The floor of a sealed RC servo, 50,000 a year, closes a 40.2 x 20.2 mm metal case (corners R1.5) that has a 38 x 18 rebate, with a step 0.7 wide and 0.45 deep round its mouth for a 0.6 mm sealing cord. Measured from the seam, with x from the middle, a 17 mm motor at x = 10.5 hangs 2.3 mm down, its solder tags 3.5; a circuit board lies 3.3 mm up, from x = -18.85 to 4, and must be pressed up against the case through a 5 x 11 x 3 foam pad at x = -4.7. Four M2 screws on 35.2 x 15.2 enter from below, with 3.5 x 1.2 heads that may not stand out and 2 x 0.5 O-rings under them, and at the -x end a soft lead grommet with a 5.3 x 2.9 neck, 1.1 long, between 6.6 x 4 flanges 1 thick, centred 1.3 mm below the seam, must be gripped; up to 9 mm of depth is free.

With this many small features and no high load, the cover is moulded in glass-filled nylon, 5.4 mm deep with a 1.3 mm floor.

A lip 1 mm high locates it in the rebate with 0.1 mm of play and carries the sealing cord. The lip is 16.1 mm apart inside, less than the motor's 17, so it is broken where the motor comes up to the walls.

The corners are cut back 2.1 mm, which sinks the 1.2 mm heads by 0.9. A 0.4 mm recess squeezes each head's O-ring by 20%.

Four risers end 0.15 mm under the board and keep it from dropping. A hollow stand with 0.8 mm walls, so that it won't sink the floor, squeezes the pad by 0.9 mm. The notch for the grommet is 5 x 2.6, which squeezes its neck by 0.15 mm on each face.

The part in CadQuery (millimetres):

```python
"""Bottom cover. Its underside lies on z = 0, and the seam at z = 5.4."""

import math

import cadquery as cq

CASE_L, CASE_W, CASE_R = 40.2, 20.2, 1.5
LOWER_SEAM = 5.4
SCREW_PITCH = (35.2, 15.2)
SCREW_CLEAR = 2.1
REGISTER_L, REGISTER_W, REGISTER_R = 38, 18, 1.4  # the case's rebate
REBATE_DEPTH = 4.3
DRAFT = 1
CORE_DRAFT, LEAD_IN, SMALL_LEAD_IN = 0.6, 0.3, 0.15  # the small one where a wall has no room for more
INSIDE_R = 0.3  # in the mouldings
OUTPUT_X = -10
CENTRE_X = OUTPUT_X + 11
MOTOR_X = CENTRE_X + 9.5
GATE_D = 2.2
GATE_DEPTH = 0.4
GATE_PIP = 0.8
SCREW_BOSS_D = 4.2
CUTBACK_L, CUTBACK_W, CUTBACK_H, CUTBACK_R, BOTTOM_EDGE = 4.7, 4.9, 2.1, 1.8, 0.5
FLOOR_T, LIP_T, LIP_H, CUTBACK_WALL = 1.3, 0.9, 1, 0.8
LIP_PLAY, LIP_GAP_SIDE, LIP_GAP_END = 0.1, 6, 8.5  # across the rebate; the gaps where the motor comes up to the wall
MOTOR_ROOM = 0.2  # round the motor
HEAD_SEAL_D, HEAD_SEAL_H = 3.1, 0.4
RISER_X, RISER_L = (-14, 2), 2.5  # four risers on the lip shut the board in under the case's ledge
PAD_X, PAD_L, PAD_W, PAD_R, PAD_T = -4.7, 5, 11, 1, 3  # foam under the board
PAD_SQUEEZE, STAND_WALL = 0.9, 0.8  # the stand presses the pad, and so the board, against the case
MOTOR_D = 17
BOARD_T = 1
BOARD_PLAY = 0.15
BOARD_Z = LOWER_SEAM + REBATE_DEPTH - BOARD_T
RELIEF_NECK = (5, 2.6)
RELIEF_FLANGE = (6.6, 4)
RELIEF_FLANGE_T = 1
UP = (True, True, False)
SCREWS = [(sx * SCREW_PITCH[0] / 2, sy * SCREW_PITCH[1] / 2) for sx in (-1, 1) for sy in (-1, 1)]
RIM = (CASE_L - REGISTER_L) / 2


def level(z):
    return cq.Workplane("XY", origin=(0, 0, z))


def rounded(length, width, radius):
    return cq.Sketch().rect(length, width).vertices().fillet(radius).reset()


def drafted(sketch, z, amount, taper):
    """The sketch's outline, extruded from level z with draft; its corners stay sharp."""
    start = sketch.faces().val().outerWire()
    end = start.offset2D(-abs(amount) * math.tan(math.radians(taper)), "intersection")[0]
    wires = [start.moved(cq.Location((0, 0, z))), end.moved(cq.Location((0, 0, z + amount)))]
    return cq.Workplane(obj=cq.Solid.makeLoft(wires))


lip_l, lip_w, lip_top = REGISTER_L - LIP_PLAY, REGISTER_W - LIP_PLAY, LOWER_SEAM + LIP_H
block_top = CUTBACK_H + CUTBACK_WALL

cover = drafted(rounded(CASE_L, CASE_W, CASE_R), LOWER_SEAM, -LOWER_SEAM, DRAFT)

# the corners are cut back for the screw heads
cutbacks = (
    cq.Sketch()
    .rarray(CASE_L, CASE_W, 2, 2)
    .rect(2 * CUTBACK_L, 2 * CUTBACK_W)
    .reset()
    .vertices()
    .fillet(CUTBACK_R)
    .reset()
)
cover = cover.cut(level(0).placeSketch(cutbacks).extrude(CUTBACK_H, taper=DRAFT))
cover = cover.edges("<Z").fillet(BOTTOM_EDGE)

# lip: the gasket is stretched round it
lip = level(LOWER_SEAM).placeSketch(rounded(lip_l, lip_w, REGISTER_R - LIP_PLAY / 2)).extrude(LIP_H)
cover = cover.union(lip).edges(">Z").chamfer(SMALL_LEAD_IN)

# the lip is broken on the straight only, where the motor passes; the grommet's gap is cut with the hollow below
motor_gap = level(LOWER_SEAM).center(MOTOR_X, 0)
cover = cover.cut(motor_gap.box(LIP_GAP_SIDE, CASE_W, LIP_H, centered=UP, combine=False))
cover = cover.cut(motor_gap.box(CASE_W, LIP_GAP_END, LIP_H, centered=UP, combine=False))

core = (
    cq.Sketch()
    .rect(lip_l - 2 * LIP_T, lip_w - 2 * LIP_T)
    .push(SCREWS)
    .circle(SCREW_BOSS_D / 2, mode="s")
    .reset()
    .push([(MOTOR_X, 0)])
    .circle(MOTOR_D / 2 + MOTOR_ROOM)
    .reset()
    .push([(-REGISTER_L / 2 + RELIEF_FLANGE_T, 0)])
    .rect(2 * RELIEF_FLANGE_T, RELIEF_FLANGE[0] + 0.4)
    .reset()
    .clean()
)
cover = cover.cut(drafted(core, lip_top, block_top - lip_top, CORE_DRAFT))

blocks = (
    level(block_top)
    .rarray(CASE_L, CASE_W, 2, 2)
    .rect(2 * (CUTBACK_L + CUTBACK_WALL), 2 * (CUTBACK_W + CUTBACK_WALL))
    .extrude(FLOOR_T - block_top)
    .edges("|Z")
    .fillet(CUTBACK_R + CUTBACK_WALL)
)
hollow = (
    level(block_top)
    .rect(lip_l - 2 * LIP_T - 0.2, lip_w - 2 * LIP_T - 0.2)
    .extrude(FLOOR_T - block_top)
    .union(
        level(block_top)
        .center(-REGISTER_L / 2 + 0.05 + RELIEF_FLANGE_T, 0)
        .rect(2 * RELIEF_FLANGE_T, RELIEF_FLANGE[0] + 0.3)
        .extrude(FLOOR_T - block_top)
    )
    .cut(blocks)
)
cover = cover.cut(hollow)
floor_edges = cq.selectors.BoxSelector(
    (-CASE_L, -CASE_W, FLOOR_T - 0.01), (CASE_L, CASE_W, FLOOR_T + 0.01), boundingbox=True
)
cover = cover.edges(floor_edges).fillet(INSIDE_R)

# risers
risers = (
    level(lip_top - SMALL_LEAD_IN)
    .pushPoints([(x, side * (lip_w - LIP_T) / 2) for x in RISER_X for side in (1, -1)])
    .rect(RISER_L, LIP_T)
    .extrude(BOARD_Z - BOARD_PLAY - lip_top + SMALL_LEAD_IN)
)
cover = cover.union(risers).faces(">Z").edges(">Y or <Y").chamfer(LEAD_IN)

# stand for the pad
stand_top = BOARD_Z - PAD_T + PAD_SQUEEZE
stand = drafted(
    rounded(PAD_L - STAND_WALL, PAD_W - STAND_WALL, PAD_R + 0.2),
    stand_top,
    FLOOR_T - stand_top,
    -CORE_DRAFT,
)
stand_hollow = drafted(
    rounded(PAD_L - 3 * STAND_WALL, PAD_W - 3 * STAND_WALL, PAD_R + 0.2 - STAND_WALL),
    stand_top,
    FLOOR_T - stand_top,
    CORE_DRAFT,
)
cover = cover.union(stand.translate((PAD_X, 0, 0))).cut(stand_hollow.translate((PAD_X, 0, 0)))

# notch for the strain relief
cover = cover.cut(
    level(LOWER_SEAM - RELIEF_NECK[1])
    .center(-CASE_L / 2, 0)
    .box(3 * RIM, RELIEF_NECK[0], LOWER_SEAM, centered=UP)
)

screw_holes = level(CUTBACK_H).pushPoints(SCREWS).circle(SCREW_CLEAR / 2).extrude(lip_top - CUTBACK_H)
head_seals = level(CUTBACK_H).pushPoints(SCREWS).circle(HEAD_SEAL_D / 2).extrude(HEAD_SEAL_H)
cover = cover.cut(screw_holes).cut(head_seals)

# dimple round the gate
cover = cover.cut(level(0).circle(GATE_D / 2 + 0.3).extrude(GATE_DEPTH))
pip = cq.Solid.makeCone(
    GATE_PIP / 2 + 0.1, GATE_PIP / 2 + 0.2, GATE_DEPTH / 2, pnt=cq.Vector(0, 0, GATE_DEPTH / 2)
)
cover = cover.union(cq.Workplane(obj=pip))

result = cover
```
